- Needed: the driven half of a small centrifugal fan for a suction robot, giving about 3.3 kPa at 5 l/s with its housing.
- Speed 22,000 rpm, clockwise seen from the motor, which sits above.
- Datum: shaft axis, z upward from the glass; mm.
- Shaft: 3 across, knurled, pointing down from z = 51 to 39. The motor's face may reach 107 °C.
- Housing: ceiling at z = 49; three screw heads on a 19 circle hang down to z = 46.9. The spiral wall starts at radius 36. The motor is screwed into the housing's upper half before the fan goes on, and this half stays open from below until the fan is balanced. The lower half's floor is at z = 36.7 beyond radius 26.
- A separate conical shroud closes the blades from below and is joined to them for good. Its inner face runs from radius 11.5 at z = 37.6 to radius 34 at z = 40.5. It can be made to suit.
- The fan must be balanced after assembly on its motor.
- 50,000 a year.

The rim moves at π × 0.068 × 22,000 / 60 = 78 m/s. A thin ring at that speed sees 1,360 × 78² = 8 MPa. Glass-filled nylon carries this easily, also near a hot shaft where ABS would soften.

The back plate is 68 mm across and 1.4 mm thick, 1 mm below the screw heads. Eleven blades, about 1 mm thick, hang from it. They curve backward, at 30 degrees to the tangent near the eye and 45 at the rim. Their free edges follow the shroud's cone, so the passage is 6.9 mm high at the eye and 4 mm at the rim.

Each blade has a stud of 1.8 mm at radius 24. The studs centre the shroud and melt into its holes when it is welded.

The hub is 7.9 mm long with a 2.94 mm bore, which the knurl cuts into. The plate's back has no ring to be trimmed for balance: once the fan is on its motor, a ring 1 mm high there would be behind the plate and 2.1 mm under the ceiling, out of a cutter's reach. The shroud's designer is asked for the ring instead, on the shroud's underside, 1 mm high from radius 31 to 32.4, where it can be trimmed from below. With a shroud 1.4 mm thick, it clears the housing's floor by 1 mm. The mould is gated on the hub, so the plastic fills evenly outward.

CAD program (CadQuery, mm):

```python
"""Impeller."""

import math
import cadquery as cq

DRAFT = 1
BOWL_Z = 33.4
FAN_SHAFT = 3
IMPELLER_D, IMPELLER_Z, IMPELLER_T, IMPELLER_HUB_Z, HUB_RISE = 68, 44.5, 1.4, 39, 1  # the hub rises above the plate by HUB_RISE
EYE_R = 11.5
SHROUD_Z = (37.6, 40.5)
BLADES = 11
BLADE_ANGLES = (30, 45)
WELD_R, WELD_D = 24, 1.8  # a stud on each blade centres the shroud in a stepped hole, and is welded into it as a shear joint


def tan(degrees):
    return math.tan(math.radians(degrees))


def polar(r, degrees):
    return cq.Vector(r * math.cos(math.radians(degrees)), r * math.sin(math.radians(degrees)), 0)


def post(at, root, tip, d, draft=DRAFT):
    """A boss or core pin along z, d across at its tip."""
    height = abs(tip - root)
    cone = cq.Solid.makeCone(d / 2 + height * tan(draft), d / 2, height, cq.Vector(at[0], at[1], root), cq.Vector(0, 0, tip - root))
    return cq.Workplane(obj=cone)


def drafted(outline, root, tip, draft=DRAFT):
    """A prism along z with the outline at its tip; the outline is a function of how far it is grown."""
    wires = [
        outline(abs(tip - root) * tan(draft)).moved(cq.Location((0, 0, root))),
        outline(0).moved(cq.Location((0, 0, tip))),
    ]
    return cq.Workplane(obj=cq.Solid.makeLoft(wires, True))


def polygon(points, grow=0.0):
    """A convex outline, its points anticlockwise, moved out by grow."""
    out = [(b - a).normalized().cross(cq.Vector(0, 0, 1)) for a, b in zip(points, points[1:] + points[:1])]
    return cq.Wire.makePolygon(
        [p + (m + n) * (grow / (1 + m.dot(n))) for p, m, n in zip(points, out[-1:] + out, out)], close=True
    )


def span(middle, width):
    return middle - width / 2, middle + width / 2


def ring(*points):
    """A half section in radius and height, revolved about z."""
    return cq.Workplane("XZ").polyline(points).close().revolve(360, (0, 0, 0), (0, 1, 0))


def wall_ring(r0, r1, root, tip):
    """A round rib, drafted on both sides."""
    lean = abs(tip - root) * tan(DRAFT)
    return ring((r0 - lean, root), (r1 + lean, root), (r1, tip), (r0, tip))


BLADE_R = (EYE_R + 1.2, IMPELLER_D / 2 - 0.9)
WELD_Z = SHROUD_Z[0] + (SHROUD_Z[1] - SHROUD_Z[0]) * (WELD_R - EYE_R) / (IMPELLER_D / 2 - EYE_R) - 1  # the studs' ends
BLADE_LEANS = [r * math.cos(math.radians(angle)) for r, angle in zip(BLADE_R, BLADE_ANGLES)]
BLADE_ARC = (BLADE_R[1] ** 2 - BLADE_R[0] ** 2) / (2 * (BLADE_LEANS[1] - BLADE_LEANS[0]))  # each blade is one arc, curved backward for a fan that turns clockwise
BLADE_CENTRE = math.sqrt(BLADE_ARC ** 2 + BLADE_R[0] ** 2 - 2 * BLADE_ARC * BLADE_LEANS[0])


def on_blade(r):
    return polar(r, -math.degrees(math.acos((r * r + BLADE_CENTRE ** 2 - BLADE_ARC ** 2) / (2 * r * BLADE_CENTRE))))


r, top, root, tip = IMPELLER_D / 2, IMPELLER_Z + IMPELLER_T, IMPELLER_Z + 0.5, SHROUD_Z[0] - 0.5
centre, pin = cq.Vector(BLADE_CENTRE, 0, 0), on_blade(WELD_R)
corners = [centre] + [centre + (on_blade(end) - centre) * 2 for end in BLADE_R]
blade = (
    wall_ring(*span(BLADE_ARC, 1), root, tip)
    .translate(centre)
    .intersect(drafted(lambda grow: polygon(corners, grow), root, tip))
)
stud = post(pin.toTuple(), root, WELD_Z, WELD_D)
turns = [i * 360 / BLADES for i in range(BLADES)]

impeller = post((0, 0), top, IMPELLER_Z, IMPELLER_D - 0.05)
for turn in turns:
    impeller = impeller.union(blade.rotate((0, 0, 0), (0, 0, 1), turn))
impeller = impeller.cut(ring((EYE_R, SHROUD_Z[0]), (r, SHROUD_Z[1]), (r, BOWL_Z), (EYE_R, BOWL_Z)))
for turn in turns:
    impeller = impeller.union(stud.rotate((0, 0, 0), (0, 0, 1), turn))
for end in (IMPELLER_HUB_Z, top + HUB_RISE):  # the stock for balancing is asked for on the shroud, in reach from below
    impeller = impeller.union(post((0, 0), top - 0.5, end, 7, 4))

result = impeller.faces(">Z").workplane(origin=(0, 0, 0)).hole(FAN_SHAFT - 0.06)
```
